We need the outer race of a ball swivel in a 16 bar water joint, 400 a year. Sizes in mm; axis z, from the middle of a gear wheel ending at 10.

Inside turns a 90 spigot. Two rows of 35 balls, 8 across, run on a 90.2 circle at z 23 and 41. They enter at 90°; plugs 9 across then fill the ports, their heads 10.8, flattened to 9, from radius 58.

Outside is a 122 bore. Its web, with a 100.5 hole, covers z 50 to 55; a slot in it, 4 wide and from z 51.5 up, leads outside at 180°. Above that a flange holds the water seal in a 97.1 recess, which this part must close up to z 57. Twelve M5×50 rise into the flange on 112, first at 15°; 6 dowel at 270°.

Leaked water must drip out at 180°, never reach the grease. Thrust 10.2 kN; jet 2.9 kN, up to 186 off the rows' middle.

Ball tracks in a wet joint need hardness and rust resistance together, so this is stainless 420, turned, drilled, hardened and ground. Both tracks are pointed arches of 4.2 mm radius, so each ball bears on the flanks and carries thrust either way.

The body is 121.96 mm across. A step at z 17 takes the screw heads, and the 5.5 mm holes pass 4 mm outside the tracks. Above the body a 100 mm neck goes through the web, and a 97.06 mm lip enters the flange's recess by 2 mm to back the water seal.

Leakage meets a drain groove first, with a 2.5 mm hole out at 180°. Only below that comes the groove for the grease ring, 94.4 mm at its root, which squeezes a 2.5 mm cord by 12%.

Two 9 mm ports admit the balls. A slot across both, cut in to radius 58 mm, seats the plug heads and keeps them from turning.

The model, in build123d:

```python
"""Race collar."""

import math
from build123d import *

EDGE = 0.5
LEAD_IN = 1
FIT = 0.04
CLEARANCE = {3: 3.4, 4: 4.5, 5: 5.5, 6: 6.6, 8: 9, 10: 10.5}
SPIGOT_D = 90
RING_GROOVE = 3.3
BALL_PCD = 90.2
ROWS = (23, 41)
RACE_R, RACE_OFFSET, RACE_LIP = 4.2, 0.13, 0.3  # gothic arch: a flank's centre lies past the ball's both ways, so the balls bear at 49 degrees
COLLAR_BORE, COLLAR_Z, COLLAR_PCD, COLLAR_SCREWS, COLLAR_STEP = 90.4, (12, 50), 112, 12, (102, 17)  # the screws' heads lie in the step, 4 of steel from the races
BALL_PORT = 9
RACE_PLUG_R = (46, 58, 61.5)
PLUG_SLOT_OVER = 3
GLAND_BORE = 97.1
LIP_ENTRY = 2
LIP_FOOT_D = 100
GREASE_ROOT = 94.4
GREASE_Z = 48.5
DRAIN_D = 93
DRAIN_Z = 52.75
DRAIN_W = 2.65
WEEP_D = 2.5
WEEP_ANGLE = 180
CASE_DOWEL = ((0, -COLLAR_PCD / 2), 6, 16)
DOWEL_DEPTH = 8
DOWEL_FLOAT = 0.8
LOOSE = 0.02
CASE_BORE = 122
CASE_Z = (-26, 55)


def contour(corners):
    """A closed outline as (point, middle of the arc that reaches it or None). A corner's third number is a chamfer or, if negative, a radius."""
    out = []
    for before, corner, after in zip(corners[-1:] + corners, corners, corners[1:] + corners[:1]):
        here, size = Vector(corner[:2]), corner[2] if len(corner) > 2 else 0
        if not size:
            out.append((here, None))
            continue
        back, on = (Vector(before[:2]) - here).normalized(), (Vector(after[:2]) - here).normalized()
        half = math.radians(back.get_angle(on)) / 2
        reach = size if size > 0 else -size / math.tan(half)
        middle = None if size > 0 else here + (back + on).normalized() * -size * (1 / math.sin(half) - 1)
        out += [(here + back * reach, None), (here + on * reach, middle)]
    return out


def shape(corners, plane=Plane.XZ):
    """The face inside an outline; on the default plane a corner is (radius, height)."""
    points = contour(corners)
    with BuildSketch(plane) as sketch:
        with BuildLine():
            for (start, _), (end, middle) in zip(points[-1:] + points, points):
                if middle is not None:
                    ThreePointArc(start, middle, end)
                elif (end - start).length > 1e-6:
                    Line(start, end)
        make_face()
    return sketch.sketch


def turn(corners, mode=Mode.ADD, plane=Plane.XY):
    """Revolves an outline about the plane's normal."""
    return revolve(shape(corners, Plane(plane.origin, plane.x_dir, -plane.y_dir)), Axis(plane.origin, plane.z_dir), mode=mode)


def band(inner, outer, low, high, edge=0):
    return [(inner / 2, low, edge * bool(inner)), (outer / 2, low, edge), (outer / 2, high, edge), (inner / 2, high, edge * bool(inner))]


def facing(origin, normal, x=None):
    return Plane(origin=origin, x_dir=x, z_dir=normal)


def polar(radius, angle):
    return radius * math.cos(math.radians(angle)), radius * math.sin(math.radians(angle))


def circle(diameter, count, start=None):
    """Points on a pitch circle; by default they straddle the x axis."""
    return [polar(diameter / 2, (180 / count if start is None else start) + 360 * k / count) for k in range(count)]


def radial(radius, angle, z):
    """The plane that faces outward at that place on a drum."""
    return facing((*polar(radius, angle), z), (*polar(1, angle), 0), (0, 0, 1))


def sink(plane, points, corners):
    """Cuts a round hollow at each point of a plane that faces out of the metal."""
    with BuildPart() as cutter:
        turn(corners)
    add([plane.location * Pos(*point) * cutter.part for point in points], mode=Mode.SUBTRACT)


def hole(plane, points, diameter, depth, above=1):
    sink(plane, points, band(0, diameter, -depth, above))


def dowel_slot(plane, dowel, depth):
    with BuildSketch(plane) as slot:
        with Locations(dowel[0]):
            SlotCenterToCenter(DOWEL_FLOAT, dowel[1] + FIT, rotation=90)
    extrude(slot.sketch, -depth, mode=Mode.SUBTRACT)


def race_point(way, rise, stock=0):
    """Radius of a race at a height over its balls' centres; way is 1 in the collar and -1 in the spigot."""
    return BALL_PCD / 2 + way * (math.sqrt((RACE_R - stock) ** 2 - (abs(rise) + RACE_OFFSET) ** 2) - RACE_OFFSET)


def race_lip(land, stock=0):
    """Half the width of a race where its flank ends, under the broken lip."""
    return math.sqrt((RACE_R - stock) ** 2 - (abs(land - BALL_PCD) / 2 + RACE_LIP + RACE_OFFSET) ** 2) - RACE_OFFSET


def race(way, land, z):
    lip = race_lip(land)
    with BuildSketch(Plane.XZ) as section:
        with Locations((0, z)):
            with BuildLine(mode=Mode.PRIVATE) as arch:
                for side in (-1, 1):
                    ThreePointArc(*[(race_point(way, rise), side * rise) for rise in (0, lip / 2, lip)])
                    Polyline((race_point(way, lip), side * lip), (land / 2 - way * RACE_LIP, side * (lip + 2 * RACE_LIP)), (land / 2 - way * RACE_LIP, 0))
            add(Face(Wire(arch.edges())))
    revolve(section.sketch, Axis.Z, mode=Mode.SUBTRACT)


LIP_TOP = CASE_Z[1] + LIP_ENTRY
COLLAR_HOLES = circle(COLLAR_PCD, COLLAR_SCREWS)
COLLAR_SLOT_DEPTH = CASE_DOWEL[2] - DOWEL_DEPTH + 2 * EDGE - (CASE_Z[1] - COLLAR_Z[1])
PLUG_SLOT = (ROWS[1] - ROWS[0] + 2 * PLUG_SLOT_OVER + BALL_PORT + LOOSE, BALL_PORT + LOOSE)


def collar_outline(stock=0):
    bore, rim, lip, shoulder = COLLAR_BORE / 2 - stock, (CASE_BORE - FIT) / 2 + stock, (GLAND_BORE - FIT) / 2 + stock, CASE_Z[1] - 0.3
    return [(bore, COLLAR_Z[0], LEAD_IN + stock), (COLLAR_STEP[0] / 2, COLLAR_Z[0], EDGE), (COLLAR_STEP[0] / 2, COLLAR_STEP[1], -EDGE), (rim, COLLAR_STEP[1], EDGE + stock),
            (rim, COLLAR_Z[1], LEAD_IN + stock), (LIP_FOOT_D / 2, COLLAR_Z[1]), (LIP_FOOT_D / 2, shoulder), (lip, shoulder), (lip, LIP_TOP, EDGE + stock), (bore, LIP_TOP)]


with BuildPart() as collar:
    turn(collar_outline())
    for z in ROWS:
        race(1, COLLAR_BORE, z)
    for root, z, width in ((GREASE_ROOT, GREASE_Z, RING_GROOVE), (DRAIN_D, DRAIN_Z, DRAIN_W)):
        turn(band(SPIGOT_D, root, z - width / 2, z + width / 2), Mode.SUBTRACT)
    hole(radial(LIP_FOOT_D / 2, WEEP_ANGLE, DRAIN_Z), [(0, 0)], WEEP_D, (LIP_FOOT_D - SPIGOT_D) / 2)
    hole(Plane.XY.offset(COLLAR_Z[1]), COLLAR_HOLES, CLEARANCE[5], COLLAR_Z[1] - COLLAR_STEP[1] + 1)
    dowel_slot(Plane.XY.offset(COLLAR_Z[1]), CASE_DOWEL, COLLAR_SLOT_DEPTH)
    hole(radial(CASE_BORE / 2, 90, 0), [(z, 0) for z in ROWS], BALL_PORT, (CASE_BORE - COLLAR_BORE) / 2 + 2)
    with BuildSketch(radial(RACE_PLUG_R[1], 90, sum(ROWS) / 2)) as slot:
        SlotOverall(*PLUG_SLOT)
    extrude(slot.sketch, BALL_PORT, mode=Mode.SUBTRACT)

result = collar.part
```
